On a stone clamp, each gripping pad swivels on a screw held between two side plates, one welded to each face of the arm's leg. This is the side plate. With four to a clamp, 8,000 are needed a year.

Datum: the screw's axis; x toward the stone, y up.

- The leg is 12 mm thick. Its inner edge runs from (-24.5, -36), at its foot, through (-13.7, 32).
- The screw has a 12 mm shoulder.
- The pad's steel back is a flat face at x = 22 when upright. It must tilt 22 degrees with its top toward the leg, and 30 degrees with its bottom toward the leg.
- The plates stop the tilt at 22 degrees; another part stops it at 30.
- Each plate carries half of 5.15 kN sideways and 1.375 kN down.
- Outdoor use; the plates must line up when welded.

Half the combined load is 2.67 kN. On a 12 mm screw in 6 mm plate it bears with 37 MPa, so mild steel S235 is enough, and it welds well. Laser cutting gives the profile and hole together, and one flat shape fits either face of either leg.

The plate runs from 31 mm behind the screw to 13 mm ahead. It laps the leg by 6.5 mm at the foot and 17 mm at the top, leaving edges for fillet welds.

The tilt shapes the front. A square upper corner would stop the pad at 17.5 degrees; a 7 mm radius lets it reach 22 before it lands. A square lower corner would foul at about 15 degrees the other way, so it is cut off on a slant from (13, -9) to (-4.5, -36). The hole is 12.7 mm, giving play to line both plates up on a pin in the welding jig.

The model, in OpenSCAD:

```openscad
// Cheek.

$fn = 96;

FOOT_Y = -180;
PAD_PIN = [-118.5, -144];
PAD_HOLE_D = 12.7;  // with play for welding the cheeks in line
CHEEK_T = 6;
CHEEK_BACK = -31;
CHEEK_FRONT = 13;
CHEEK_TOP = 32;
CHEEK_R = 3;
CHEEK_NOSE_R = 7;  // the corner behind the backing plate, which lets the pad lie flat at the widest opening
CLIP_X = -4.5;
CLIP_Y = -9;

eps = 0.01;

foot = FOOT_Y - PAD_PIN.y;

module nose_cutter() {
    translate([CHEEK_FRONT - CHEEK_NOSE_R, CHEEK_TOP - CHEEK_NOSE_R])
        difference() {
            square(CHEEK_NOSE_R + eps);
            circle(r = CHEEK_NOSE_R);
        }
}

module cheek() {
    linear_extrude(height = CHEEK_T, center = true)
        difference() {
            offset(r = CHEEK_R) offset(delta = -CHEEK_R)
                polygon([
                    [CHEEK_BACK, foot],
                    [CLIP_X, foot],
                    [CHEEK_FRONT, CLIP_Y],
                    [CHEEK_FRONT, CHEEK_TOP],
                    [CHEEK_BACK, CHEEK_TOP]
                ]);
            nose_cutter();
            circle(d = PAD_HOLE_D);
        }
}

cheek();
```
